Design the piece that holds a hub motor's fixed axle in its suspension arm. The axle is 15 mm across and lies in a slot that is open downward. It has a flat 6.5 mm below its centre, which runs across the whole arm. Your part must press on that flat, stop the axle from turning under 10.5 N m of peak motor torque, and let the wheel down when it is removed.

The arm is 30 mm wide, and its underside is 5.5 mm below the axle's centre. It has two M6 threads, 14 mm deep, 17 mm either side of the axle along the arm. The screws are 20 mm long. Nothing may hang more than 30 mm below the axle's centre. The wheel's weight load goes upward into the slot, not into this part. Floors are damp and mopped. Quantity: 2,000 a year.

A flat plate across the two screws does the job: 28 × 54 × 8 mm in S235, laser cut, with drilled 6.6 mm holes. It meets the axle's flat 1 mm before it would touch the arm, so all the screw force reaches the axle.

The thickness follows from bending. At 5 N m each M6 screw pulls about 5 / (0.2 × 0.006) = 4.2 kN. The flat is 7.5 mm wide, so the moment in the middle is 4,170 × 15.1 = 63,000 N mm. The section modulus is 28 × 8² / 6 = 299 mm³, which gives 211 MPa against a yield of 235. The screws are therefore held to 5 N m and secured with thread locker.

That force on half the flat's width resists 8.3 kN × 3.7 mm = 31 N m, three times the motor's peak. The 20 mm screws reach 11 mm into the arm. The plate is tumbled and powder coated, except for a strip 10 mm wide across its upper face, where the axle's flat bears, and a 12 mm circle under each screw head. These are masked, because powder creeps under such a load and the screws would slacken. What stays bare in sight is waxed once the screws are tight, against the damp.

The part in build123d (millimetres):

```python
"""Axle clamp."""

from functools import cache
from build123d import *

CLEAR = {3: 3.4, 4: 4.5, 5: 5.5, 6: 6.6}
ARM_W = 30
CLAMP_T = 8
CLAMP_SCREW = 17
SIDES = (1, -1)
CUT = Mode.SUBTRACT


def level(z):
    return Plane.XY.offset(z)


def pierce(plane, d, spots, reach=6):
    with BuildSketch(plane) as holes:
        with Locations(*spots):
            Circle(d / 2)
    extrude(holes.sketch, amount=reach, both=True, mode=CUT)


def slab(size, radius, z0, z1, mode=Mode.ADD):
    with BuildSketch(level(z0)) as outline:
        RectangleRounded(*size[:2], radius)
    extrude(outline.sketch, amount=z1 - z0, mode=mode)


@cache
def make_axle_clamp():
    """Drawn up against the axle's flat, it takes the motor's reaction; its two screws let the wheel down. Its upper face is at z = 0, 6.5 below the axle's centre, and y runs along the arm."""
    with BuildPart() as clamp:
        slab((ARM_W - 2, 2 * CLAMP_SCREW + 20), 4, -CLAMP_T, 0)
        pierce(Plane.XY, CLEAR[6], [(0, s * CLAMP_SCREW) for s in SIDES], CLAMP_T)
    return clamp.part


result = make_axle_clamp()
```
